- Holds an end bearing of a flail rotor in the cutter's side plate. The same housing serves both ends.
- Datum: the plate's outer face. The plate is 8 mm thick, with a 90.3 mm hole and four M8 threads on a 122 mm circle.
- Bearing: 72 mm outside, 23 mm wide, from 13 mm inside the datum to 10 mm outside.
- At one end the bearing must float 1.5 mm each way; at the other, rings fill that play.
- The rotor's tube begins 16 mm inside the datum, with a 102 mm bore; its end disc is 48 mm inside.
- A pulley turns from 17 mm outside; its 40 mm boss reaches in to the bearing.
- Radial load about 3 kN, with a broken flail. Long grass tries to wrap round the shaft.
- 300 a year.

Grass wraps wherever a bare shaft shows, so the housing has to reach into the rotor. Its 90 mm pilot passes through the plate and ends 26 mm inside, which is 10 mm within the tube with a 6 mm gap all round.

I turn it from C45 hollow bar and zinc-plate it. A 146 mm flange, 10 mm thick, takes the four M8 screws. The 72 mm seat is H7, so that the outer ring can slide. A 4 mm lip closes it outside, and a circlip groove inside leaves 26 mm for the 23 mm bearing: 1.5 mm each way.

The lip has a 62 mm opening for the pulley's boss. It ends 15.5 mm out, 1.5 mm short of the pulley.

The part in build123d (millimetres):

```python
"""Rotor bearing housing. z runs outward from the side plate; the pilot reaches into the drum and keeps grass from wrapping. The seat is H7, so that the outer ring can slide."""

import math
from build123d import *

CLEAR = {3: 3.4, 4: 4.5, 5: 5.5, 6: 6.6, 8: 9, 10: 11, 12: 13.5, 16: 17.5}  # clearance holes, ISO 273


def polar(centre, radius, angle):
    return centre[0] + radius * math.cos(math.radians(angle)), centre[1] + radius * math.sin(math.radians(angle))


def ring_of(centre, radius, count, start=0):
    return [polar(centre, radius, start + 360 * k / count) for k in range(count)]


B2207 = (35, 72, 23)
ROTOR = (1225, 220)
HEAD_S, HEAD_T = 408, 8
HEAD_OUT = HEAD_S + HEAD_T
TRUNNION_OUT = 426
DISC_S = 368
HOUSING_PILOT, HOUSING_FLANGE, ROTOR_FLOAT = 90, 10, 1.5  # the right bearing slides so far each way; on the left two rings fill that play
HOUSING_GROOVE = (75, 2.65)
ROTOR_BOLTS = ring_of(ROTOR, 61, 4, 45)


def spot(at, z=(0, 0, 1), x=None):
    return Plane(at, x_dir=x, z_dir=z).location


def upright(z, points, way=1):
    return [spot((x, y, z), (0, 0, way), (1, 0, 0)) for x, y in points]


def rounded_path(points, radii, closed=False):
    """Straights through the points, with an arc of the given radius at each corner."""
    points, turns = [Vector(p) for p in points], []
    for k, (p, r) in enumerate(zip(points, radii)):
        if r and (closed or 0 < k < len(points) - 1):
            u, v = (points[k - 1] - p).normalized(), (points[(k + 1) % len(points)] - p).normalized()
            half = math.radians(u.get_angle(v)) / 2
            turns.append((p + u * (r / math.tan(half)), p + (u + v).normalized() * (r / math.sin(half) - r), p + v * (r / math.tan(half))))
        else:
            turns.append((p,))
    edges = []
    for turn, after in zip(turns, turns[1:] + [turns[0] if closed else None]):
        if len(turn) == 3:
            edges.append(Edge.make_three_point_arc(*turn))
        if after and (after[0] - turn[-1]).length > 1e-6:
            edges.append(Edge.make_line(turn[-1], after[0]))
    return Wire(edges)


def face_up(wire):
    face = Face(wire)
    return face if face.normal_at().Z > 0 else -face


def outline(*corners):
    """A flat outline through corners (x, y) or (x, y, radius)."""
    return face_up(rounded_path([c[:2] for c in corners], [c[2] if len(c) > 2 else 0 for c in corners], closed=True))


def half_section(*corners):
    """The half section of a round piece through corners (r, z), to revolve about z."""
    return Plane.XZ * outline(*corners)


def holes(d, places, reach=6):
    """Holes along z of each place, reach to each side of it."""
    with Locations(*places):
        Cylinder(d / 2, 2 * reach, mode=Mode.SUBTRACT)


BEARING_S = TRUNNION_OUT - B2207[2]

lip, seat, pilot, start = TRUNNION_OUT + ROTOR_FLOAT - HEAD_OUT, B2207[1] / 2, HOUSING_PILOT / 2, DISC_S + 22 - HEAD_OUT
far, floor = BEARING_S - ROTOR_FLOAT - HEAD_OUT, HOUSING_GROOVE[0] / 2
near = far - HOUSING_GROOVE[1]
with BuildPart() as housing:
    revolve(half_section((seat + 1, start), (pilot - 1, start), (pilot, start + 1), (pilot, 0), (73, 0), (73, HOUSING_FLANGE - 1), (72, HOUSING_FLANGE), (pilot, HOUSING_FLANGE), (pilot - 4, lip + 4),
                         (31, lip + 4), (31, lip), (seat, lip), (seat, far), (floor, far), (floor, near), (seat, near), (seat, start + 1)), Axis.Z)
    holes(CLEAR[8], upright(0, [(y - ROTOR[0], z - ROTOR[1]) for y, z in ROTOR_BOLTS]), HOUSING_FLANGE)

result = housing.part
```
